The satellite receiver and compass of a quadcopter stand on a slim post above the deck. This note covers the post itself, 300 a year.

Its lower end face is the datum. A hinged lug holds it up to 18.5 mm; the receiver's housing seats at 135 mm and grips the last 12 mm. Both will be bored to suit your post, but the lug is only 8 mm across and the housing's neck 9 mm. Each is bonded and secured by a 1.5 mm cross pin, at 2 mm and 129 mm. The compass must keep facing forward.

The receiver and its housing weigh about 45 g, centred 7 mm above the upper end. The rotors turn 48 to 80 times a second in flight; the post must not resonate there, and should keep their shaking from the receiver.

Resonance sets the diameter. For 45 g at 123.5 mm above the lug, a 4 mm rod of aluminium 7075 has a stiffness of 3 × 71,000 × 12.6 / 123.5³ = 1.4 N/mm and rings at about 28 Hz. That is well below the slowest rotor speed, so the rod also isolates the receiver. A 6 mm rod would ring near 64 Hz, in the middle of the range.

The piece is then simple: round 4 mm stock, sawn to 135 mm and drilled twice. The two 1.5 mm cross holes, 2 mm from the lower end and 6 mm from the upper, are parallel. The pins therefore set the compass's heading, and hold it if a bond lets go. Both holes lie inside lug or neck, away from the free length that bends.

The model, in CadQuery:

```python
"""Mast rod."""

import cadquery as cq

SPRING_PIN_D = 1.5
ROD_D = 4
ROD_L = 135
ROD_PIN_LOW, ROD_PIN_HIGH = 2, 6  # from its ends: two parallel cross pins keep the compass facing forward

pin_holes = (
    cq.Workplane("YZ")
    .pushPoints([(0, ROD_PIN_LOW), (0, ROD_L - ROD_PIN_HIGH)])
    .circle(SPRING_PIN_D / 2)
    .extrude(ROD_D, both=True)
)

result = cq.Workplane("XY").circle(ROD_D / 2).extrude(ROD_L).cut(pin_holes)
```
